The hands of a jointed wooden drawing figure need to show palm and back, and to bend at the wrist.

Interfaces, from the wrist's centre:
- The forearm ends in a cup of 4.25 mm radius. Its rim is 8.6 mm across and 2.7 mm from the centre.
- A link of 0.6 mm wire comes out of the forearm and pulls the hand into the cup with 6.7 N. Its hook is 3.2 mm wide and hangs on a 1.7 × 6 mm pan-head screw (head 3.2 mm across, 1.4 high).
- The wrist bends at least 50 degrees toward the palm and toward the back, and stays where it is put.

Elbow and wrist are 32 mm apart, which sets the scale. Fingers push on the hand whenever the arm is posed. Quantity: 200,000 a year.

Hand and wrist ball are one maple spindle, so there is no joint to glue at the thinnest place. The ball is 8.5 mm across, to fit the cup.

A 0.9 mm slot takes the link with 0.3 mm of play and runs 2 mm past the centre. The screw crosses exactly at the centre, so bending does not stretch the spring. Its head seats 2.7 mm out, which puts the top at 4.1 mm, just inside the 4.25 mm surface. The pilot stops 0.45 mm short of the far side. The screw lies only about 3 mm from end grain, the price of so small a ball.

The hand reaches 25 mm from the wrist. It is 7.8 mm wide at 11 mm and narrows to a blunt 1.2 mm tip. One milled flat, sloping 6.5 degrees, makes the palm. The slot stands square to it, so the wrist bends toward palm and back.

The model, in CadQuery:

```python
"""Hand."""

import math
import cadquery as cq

single_slot = 0.9
wrist_r, wrist_neck_r, wrist_neck, wrist_floor = 4.25, 3.5, 3, 2
neck_blend = 0.5
short_l = 6
screw_seat, counterbore_d = 2.7, 3.6  # the head's seat lies so far from the ball's centre
pilot_d, pilot_spare = 1.3, 0.5  # the screw bites both cheeks, so it can't draw the slot shut, and stops short of the floor
hand_l, hand_r, hand_belly, hand_tip_r = 25, 3.9, 11, 0.6
palm_off, palm_slope = 4, 6.5


def meets(r, side):
    """Where a ball of radius r meets a bore of radius side, or a face that far from its centre."""
    return math.sqrt(r * r - side * side)


def bow(point, crest):
    """Radius of the arc through point that runs parallel to the axis at crest."""
    return math.dist(point, crest) ** 2 / (2 * (crest[0] - point[0]))


def drill_point(d):
    return d / 2 / math.tan(math.radians(118 / 2))


tip, crest = (hand_tip_r, -hand_l), (hand_r, -hand_belly)
root = (wrist_neck_r, -meets(wrist_r, wrist_neck_r))

hand = (
    cq.Workplane("YZ")
    .moveTo(0, -hand_l)
    .lineTo(*tip)
    .radiusArc(crest, -bow(tip, crest))
    .radiusArc(root, -bow(root, crest))
    .radiusArc((0, wrist_r), -wrist_r)
    .close()
    .revolve(360, (0, 0), (0, 1))
    .edges(cq.selectors.NearestToPointSelector((0, 0, root[1])))
    .fillet(neck_blend)
)

# The slot opens toward +Z and the screw crosses it from +X.
slot = (
    cq.Workplane("XY", origin=(0, 0, -wrist_floor))
    .rect(single_slot, 3 * wrist_r)
    .extrude(2 * wrist_r)
)

pilot_end = screw_seat - short_l - pilot_spare
screw_hole = (
    cq.Workplane("XY")
    .polyline([
        (pilot_end, 0),
        (screw_seat + wrist_r, 0),
        (screw_seat + wrist_r, counterbore_d / 2),
        (screw_seat, counterbore_d / 2),
        (screw_seat, pilot_d / 2),
        (pilot_end + drill_point(pilot_d), pilot_d / 2),
    ])
    .close()
    .revolve(360, (0, 0), (1, 0))
)

slope = math.radians(palm_slope)
palm = cq.Plane(
    origin=(0, palm_off, 0),
    xDir=(1, 0, 0),
    normal=(0, math.cos(slope), -math.sin(slope)),
)
palm_cut = (
    cq.Workplane(palm)
    .moveTo(0, wrist_neck + hand_l / 2)
    .rect(3 * hand_r, hand_l)
    .extrude(hand_r)
)

result = hand.cut(slot).cut(screw_hole).cut(palm_cut)
```
